This door covers the battery of a palm-sized quadcopter and has to stay attached when open. Datum: body centre on the shell joint, x left, y to the tail, z up.

It fills the roof from y −4.35 to the tail, above z 4.6, flush with a skin whose crown is at about z 12.5 to 12.9. At the front a fixed tongue, 7.7 mm wide, reaches y −2.7.

The hinge line is hidden under the fixed roof at y −8.5, z 9.1. There two posts, x 3.1 to 4.3 on each side, have 1.9 mm forks that are open upward until the roof closes them. The door must turn 115 degrees. There its front corners come to rest on the front band, a fixed arch over the roof, 5.3 mm from the hinge line.

From y 16.2 a separate colour band covers it, with two pegs at (±4.5, 17.7). A 7 × 7 mm foam pad sits inside at y 10, z 11.7, over the battery.

Allow for a 5 N push at the open end, 31.5 mm from the hinge. Yearly need: 200,000.

The hinge line lies about 4 mm ahead of the door's edge, under fixed roof, so a plain lug cannot reach it. Two gooseneck hooks drop from the door, pass under the roof's edge and rise to a 1.8 mm axle. The door goes into the roof from behind, and the two are lowered together: the axle drops into the 1.9 mm forks, and the roof shuts it in. Nothing has to spring.

The insides of the hooks and the notch for the tongue are cut to the path that the fixed roof takes as the door turns. This keeps the full swing free.

Polycarbonate fills the 0.95 mm skin, moulds the axle in one piece with it and gives the hooks a margin that ABS would not. The door weighs 1.26 g in it, 0.16 g more than in ABS. The colour band is glued on with a two-part epoxy, as solvent cement can craze polycarbonate. One slide forms the inside of the hooks.

The tail end steps down into a lap for the colour band, with two peg holes. A flat land carries the foam pad. The hooks' strength under the 5 N push is an estimate and has to be tested. The open door bears on the front band, so the push loads the axle with about 5 × 31.5 / 5.3 = 30 N, or 15 N a hook. Where a leg meets its bow, 5 mm from the axle, it measures 1.3 × 2.85 mm, and the bending stress is about 15 × 5 / (1.3 × 2.85² / 6) = 43 MPa. ABS yields at about 40 to 45 MPa and would leave the hooks no margin. Polycarbonate yields at about 60 MPa, 1.4 times the stress.

The model, in build123d:

```python
"""Hatch, moulded in polycarbonate for the strength of its hooks."""

import functools
import math
from build123d import *

WALL = 1.0
THIN_WALL = 0.95  # the hatch's skin
DOOR_WALL = 1.1  # rear band; the hatch's lap is thinner by the glue gap
DRAFT, RIB_DRAFT = 1.0, 0.6
SEAM = 0.1
GLUE_GAP = 0.05
OVERRUN = 0.4  # lofts run on past the parting plane and are cut there
BARREL = ((-20, 12.2, 10.8, 10.4, 2.4), (-2, 12.8, 12.5, 11.3, 2.7), (24, 13.6, 12.9, 11.3, 3.1))
PEG_D = 1.6
REAR_BAND_FRONT, REAR_BAND_END = 16.2, 23
REAR_BAND_PROUD = 0.55
REAR_PEGS = ((4.5, 17.7), (-4.5, 17.7))
HATCH_FRONT, HATCH_SEAM = -4.35, 0.2
HATCH_SILL = 4.6
HATCH_LAP_END = 19.4
HINGE_Y, HINGE_Z = -8.5, 9.1  # under the front band
HATCH_OPEN = 115
AXLE_D = 1.8
HOOK_X, HOOK_R = (4.4, 5.7, 7.8), 7.7  # a hook's leg lies between the first two, its bow between the last two
LEG_ANGLE, LEG_TAPER, HOOK_GUSSET = -HATCH_OPEN - 3, 13, 3
SWEEP = ((4, 6.85), (4, 5.22), (6, 4.98), (8, 4.6), (10, 4.2))  # x, and radius about the hinge that the fixed shell takes up
PAD_SIZE = (7, 7, 4)
PAD_Y = 10
PAD_LAND = 11.7
UP = (Align.CENTER, Align.CENTER, Align.MIN)


def slope(degrees):
    return math.tan(math.radians(degrees))


def bow(half, height, fullness, start=0.0, draft=0.0):
    """Control points of half a section; fullness 2 is an ellipse, 3 is squarer."""
    k = (8 * 2 ** (-1 / fullness) - 4) / 3
    right = [(half, start), (half - abs(k * height) * slope(draft), k * height), (k * half, height)]
    return right + [(-x, z) for x, z in reversed(right)]


BOW_KNOTS = (0, 0, 0, 0, 0.5, 0.5, 1, 1, 1, 1)


def arch(plane, half, height, fullness):
    """Half a section on a plane, closed just past the parting."""
    points = bow(half, height, fullness, -math.copysign(OVERRUN, height), DRAFT)
    with BuildSketch(plane) as section:
        with BuildLine():
            BSpline(points, BOW_KNOTS, 3)
            Line(points[-1], points[0])
        make_face()
    return section.sketch


def prism(plane, points, width):
    """A polygon on a plane, drawn out equally to both sides."""
    with BuildPart() as part:
        with BuildSketch(plane):
            with BuildLine():
                Polyline(*points, close=True)
            make_face()
        extrude(amount=width / 2, both=True)
    return part.part


def slab(y0, y1, side, start=0.0, draft=RIB_DRAFT):
    """What lies between two cross planes on one side of the parting, with draft."""
    far = 16
    lean = far * slope(draft)
    return prism(Plane.YZ, [(y0, side * start), (y1, side * start), (y1 - lean, side * far), (y0 + lean, side * far)], 40)


@functools.cache
def hull(side, inset):
    """The barrel above (1) or below (-1) the parting, so far inside its skin."""
    with BuildPart() as part:
        loft([arch(Plane.XZ.offset(-y), half - inset, side * ((crown if side > 0 else belly) - inset), full) for y, half, crown, belly, full in BARREL])
    return part.part


@functools.cache
def barrel(side, inset, y0, y1, start=0.0, tail=0.0, nose=0.0):
    """A length of the barrel; tail rounds its rear edge, and nose its front edge."""
    with BuildPart() as part:
        add(hull(side, inset))
        add(slab(y0, y1, side, start), mode=Mode.INTERSECT)
        for end, radius in ((-1, tail), (0, nose)):
            if radius:
                fillet(part.faces().sort_by(Axis.Y)[end].edges().sort_by(SortBy.LENGTH)[-1], radius)
    return part.part


def room(side, inset, y0, y1, tail=0.0):
    """A length of the barrel that is open at the parting."""
    return barrel(side, inset, y0, y1, -OVERRUN / 2, tail)


def turned(points):
    """A profile of radii and heights, revolved about z."""
    with BuildPart() as part:
        with BuildSketch(Plane.XZ):
            with BuildLine():
                Polyline(*points, close=True)
            make_face()
        revolve(axis=Axis.Z)
    return part.part


def post(d, z0, z1, draft=RIB_DRAFT):
    """A round post or core pin, d across at z0, that tapers toward z1."""
    return turned([(0, z0), (d / 2, z0), (d / 2 - abs(z1 - z0) * slope(draft), z1), (0, z1)])


def hatch_outline():
    """The hatch's skin from the side."""
    front, sill = HATCH_FRONT + HATCH_SEAM, HATCH_SILL + SEAM
    return prism(Plane.YZ, [(front - 0.04, sill), (30, sill), (30, 16), (front + 0.08, 16)], 40)


def shell_sweep(more=0.0):
    """The room that the fixed shell and its tongue sweep as the hatch turns. It gives the notch, the bevel under the seam and the inside of the hooks."""
    half = [(r + more, x) for x, r in SWEEP]
    return Pos(0, HINGE_Y, HINGE_Z) * Rot(0, 90, 0) * turned([(0, half[-1][1]), *half[::-1], *[(r, -x) for r, x in half], (0, -half[-1][1])])


def hook_span(k, lean=1):
    """What lies between one drafted side face of a hook and its twin on the other hook."""
    side = [(HOOK_X[k] + lean * (HINGE_Z - z) * slope(RIB_DRAFT), z) for z in (14, 0)]
    return prism(Plane.XZ, side + [(-x, z) for x, z in reversed(side)], 40)


def leg_corners(length=2 * HOOK_R):
    """A hook's leg in y and z: its rear face from the axle outward, then its front face back to the axle."""
    r = AXLE_D / 2 - 0.05
    corners = [Vector(*p).rotate(Axis.Z, LEG_ANGLE) for p in ((0, r), (length, r), (length, -r - length * slope(LEG_TAPER)), (0, -r))]
    return [(HINGE_Y + p.X, HINGE_Z + p.Y) for p in corners]


def hook_bows():
    """Two bows drop from the hatch and pass under the fixed shell's edge"""
    *_, far, near = leg_corners()
    back = HINGE_Y + HOOK_R
    with BuildPart() as part:
        with BuildSketch(Plane.YZ):
            Polygon(near, far, (back + 1, far[1]), (back + 1, HINGE_Z), align=None)
            with Locations((HINGE_Y, HINGE_Z)):
                Circle(HOOK_R, mode=Mode.INTERSECT)
            Polygon(near, (back, HINGE_Z), (back + HOOK_GUSSET, HINGE_Z + 2), (back + HOOK_GUSSET, 13), (HATCH_FRONT + 0.5, 13), align=None)
        extrude(amount=HOOK_X[2] + 1, both=True)
        add(hook_span(2, -1), mode=Mode.INTERSECT)
        add(hook_span(1), mode=Mode.SUBTRACT)
        add(hull(1, DOOR_WALL / 2), mode=Mode.INTERSECT)
    return part.part


def hook_legs():
    """From the end of each bow a leg rises to the axle that ties them"""
    with BuildPart() as part:
        with BuildSketch(Plane.YZ):
            Polygon(*leg_corners()[::-1], align=None)
            with Locations((HINGE_Y, HINGE_Z)):
                Circle(HOOK_R, mode=Mode.INTERSECT)
        extrude(amount=HOOK_X[2], both=True)
        add(hook_span(0), mode=Mode.SUBTRACT)
        with Locations((0, HINGE_Y, HINGE_Z)):
            Cylinder(AXLE_D / 2, 2 * HOOK_X[2], rotation=(0, 90, 0))
        add(hook_span(1), mode=Mode.INTERSECT)
    return part.part


with BuildPart() as hollow:
    add(room(1, THIN_WALL, HATCH_FRONT - 1, REAR_BAND_FRONT - 1.2 * WALL))
    add(room(1, 2 * DOOR_WALL - REAR_BAND_PROUD, REAR_BAND_FRONT - 2 * WALL, REAR_BAND_END))
    with Locations((0, PAD_Y, PAD_LAND)):  # flat land for the pad
        Box(PAD_SIZE[0], PAD_SIZE[1] + 0.6, 3, align=UP, mode=Mode.SUBTRACT)
with BuildPart() as hatch:
    add(barrel(1, 0, HATCH_FRONT - 1, REAR_BAND_FRONT))
    add(barrel(1, DOOR_WALL - REAR_BAND_PROUD + GLUE_GAP, REAR_BAND_FRONT - WALL / 2, HATCH_LAP_END))
    add(hatch_outline(), mode=Mode.INTERSECT)
    add(hollow.part, mode=Mode.SUBTRACT)
    add(hook_bows())
    add(shell_sweep(), mode=Mode.SUBTRACT)
    add(hook_legs())
    with Locations(*REAR_PEGS):
        add(post(PEG_D, 9, 14, 0), mode=Mode.SUBTRACT)

result = hatch.part
```
